- Sits fixed in a thin wheel and drives the next wheel of a servo's gear train; both turn together on a fixed pin.
- Datum: the thin wheel's underside, z up.
- Thin wheel: z 0 to 0.8, hole 3.0 mm, with ten splines reaching in to 2.7 mm, shaped to the gaps of a 10-tooth, module 0.3 gear (20 degrees, shift +0.35).
- Pin: hardened, 1.5 mm, right through.
- Driven wheel: 50 teeth, module 0.3, shift -0.35, 9.0 mm away, z 1.4 to 2.6.
- Room along the pin: z -0.05 to 3.25.
- Torque 43 mN·m at stall, both ways; up to 4,200 rpm, greased.
- The shop cannot grind or hone so small a bore.
- 20,000 a year.

At a 1.5 mm pitch radius, 43 mN·m is 29 N. On a 1.2 mm face, ten small teeth bend at about 29 / (1.2 x 0.3 x 0.25) = 320 MPa and rub all the time. That calls for case-hardened 16MnCr5.

One hobbing cut makes the whole length. The lowest 0.8 mm is then a stub, 3.02 mm over the tips, that presses into the wheel's splined hole. The teeth themselves carry the torque, and the shoulder above the stub seats the wheel.

The full teeth run from 0.8 to 3.2 mm and cover the driven wheel with 0.6 mm to spare at each side. Their tips are shortened to 0.9 of the module, because the profile shift would bring them nearly to a point.

The bore is 1.53 mm, finished before hardening. Its 0.03 mm of play on the pin leaves room for what the quench and the press take. Small lead-ins at both ends help the pin through.

The part in CadQuery (millimetres):

```python
"""First pinion."""

import math
import cadquery as cq

STAGES = [(0.3, 10, 50, 0.35, 0.9, 0.03),  # the same ratio and centres as 12 : 60 at module 0.25, which is finer than the finest hob
          (0.3, 10, 50, 0.35, 0.9, 0.02), (0.4, 14, 31, 0.2, 1, 0.02), (0.4, 14, 41, 0.2, 1, 0.02)]
PRESSURE_ANGLE = 20
PINIONS = [dict(module=m, count=small, shift=x, addendum=a, backlash=j) for m, small, large, x, a, j in STAGES]
PIN_D = 1.5
GEAR_BORE = PIN_D + 0.03  # running fit in the pinions, with room for what the quench and the wheel's press take
FIRST_PRESS = 0.02
TOOTH_EDGE = 0.1
FIRST_FACE = 0.8
FIRST_PINION_LENGTH = 3.2
FIRST_BORE = 3.0
FIRST_LEAD_IN = 0.15


def tip_diameter(module, count, shift, addendum, **rest):
    return module * (count + 2 * addendum + 2 * shift)


def half_section(*points):
    """A turned profile from (diameter, z) corners."""
    return cq.Workplane("XZ").polyline([(d / 2, z) for d, z in points]).close()


def tooth_gaps(height, module, count, shift, backlash, **rest):
    """The gaps between involute teeth, from z = 0 up to height; a tooth points along +x."""
    angle = math.radians(PRESSURE_ANGLE)
    pitch = module * count / 2
    base, root, top = pitch * math.cos(angle), pitch + (shift - 1.25) * module, pitch + (shift + 1.05) * module
    involute = lambda a: math.tan(a) - a
    half_tooth = (module * (math.pi / 2 + 2 * shift * math.tan(angle)) - backlash) / (2 * pitch) + involute(angle)
    half_gap = lambda r: math.pi / count - half_tooth + involute(math.acos(min(base / r, 1)))
    foot_r = root + 0.2 * module  # below the base circle, so the flank runs on to it radially
    radii = [base + (top - base) * (k / 4) ** 1.5 for k in range(5)]
    flank = [(r * math.cos(half_gap(r)), r * math.sin(half_gap(r))) for r in radii]
    other_flank = [(x, -y) for x, y in reversed(flank)]
    foot = (foot_r * math.cos(half_gap(base)), foot_r * math.sin(half_gap(base)))
    gap = (
        cq.Workplane("XY")
        .moveTo(*foot)
        .lineTo(*flank[0])
        .spline(flank[1:], includeCurrent=True)
        .lineTo(top + module, 0)
        .lineTo(*other_flank[0])
        .spline(other_flank[1:], includeCurrent=True)
        .lineTo(foot[0], -foot[1])
        .threePointArc((root, 0), foot)
        .close()
        .extrude(height)
        .val()
    )
    return cq.Workplane("XY").polarArray(0, 180 / count, 360, count).eachpoint(lambda loc: gap.moved(loc))


gear = PINIONS[1]
stub = FIRST_BORE + FIRST_PRESS
stub_length = FIRST_FACE
face = FIRST_PINION_LENGTH - FIRST_FACE
lead_in = FIRST_LEAD_IN

tip, top, mouth = tip_diameter(**gear), stub_length + face, GEAR_BORE + 2 * lead_in
pinion = (
    half_section((GEAR_BORE, lead_in), (mouth, 0), (stub - 2 * TOOTH_EDGE, 0), (stub, TOOTH_EDGE), (stub, stub_length), (tip, stub_length),
                 (tip, top - TOOTH_EDGE), (tip - 2 * TOOTH_EDGE, top), (mouth, top), (GEAR_BORE, top - lead_in))
    .revolve(360, (0, 0, 0), (0, 1, 0))
    .cut(tooth_gaps(top, **gear))
)

result = pinion
```
